The face of a panel-mounted time relay is covered by this part, which lies in a square-cornered recess of 48 x 100 mm and also holds a red filter of 28 x 19 mm that lies flush with the recess's floor, centred 20.5 mm above its middle. From the same middle, two panel screws pass through 5 mm holes 45 mm above and below, and a seat of 31.2 x 23.4 mm, centred 15.5 mm below, rises 0.45 mm from the floor to take a switch bank with a 32 x 24 mm flange. Behind the filter, digits about 21 mm wide and 9.1 mm high, centred 19.5 mm up, must stay in view; the front has to reach IP40 at −5 to 45 °C, and 50,000 are needed a year.

The part has to cover the face, leave four things open and keep the filter in place. All of that is flat outline, so I cut it from self-adhesive polycarbonate film with a matched steel punch and die, outline and openings in one stroke. It holds about ±0.05 mm, and 50,000 a year pay for it. A steel-rule die is cheaper but strays by about 0.25 mm, more than the gaps of 0.1 mm round the seat and 0.15 mm at the outline, so the film could ride up on the seat.

- **Thickness, 0.3 mm:** the seat stands 0.45 mm high, so the switch bank lands on the seat and never on the film.
- **Bank opening, 31.4 x 23.6 mm:** it clears the seat by 0.1 mm all round. The bank's flange still overlaps its edge by 0.3 mm at the sides and 0.2 mm above and below, which hides the cut.
- **Window, 24.5 x 15 mm:** it is centred on the filter and clears the digits. The film overlaps the filter by 1.75 mm at the sides and 2 mm above and below, and this band of adhesive holds it.
- **Outline, 47.7 x 99.7 mm:** 0.15 mm of gap on each side lets the film be laid without buckling against the recess's walls.

CAD program (CadQuery, mm):

```python
"""Overlay."""

import cadquery as cq

FACE_W = 52
FACE_H = 104
RIM_W = 2
FILM, OVERLAY_W, OVERLAY_H, OVERLAY_R = 0.3, FACE_W - 2 * RIM_W - 0.3, FACE_H - 2 * RIM_W - 0.3, 0.3
HOLE_D, HOLE_PITCH = 5, 90  # for M4 panel screws
WINDOW_W, WINDOW_H, WINDOW_R, WINDOW_UP = 24.5, 15, 1.5, 20.5
BANK_UP = -15.5
LAND_W = 31.2
LAND_H = 23.4


def rounded_plate(width, height, radius, up=0):
    return (
        cq.Workplane("XY")
        .center(0, up)
        .rect(width, height)
        .extrude(FILM)
        .edges("|Z")
        .fillet(radius)
    )


overlay = (
    rounded_plate(OVERLAY_W, OVERLAY_H, OVERLAY_R)
    .cut(
        cq.Workplane("XY")
        .pushPoints([(0, -HOLE_PITCH / 2), (0, HOLE_PITCH / 2)])
        .circle(HOLE_D / 2)
        .extrude(FILM)
    )
    .cut(rounded_plate(LAND_W + 0.2, LAND_H + 0.2, OVERLAY_R, BANK_UP))
    .cut(rounded_plate(WINDOW_W, WINDOW_H, WINDOW_R, WINDOW_UP))
)

result = overlay
```
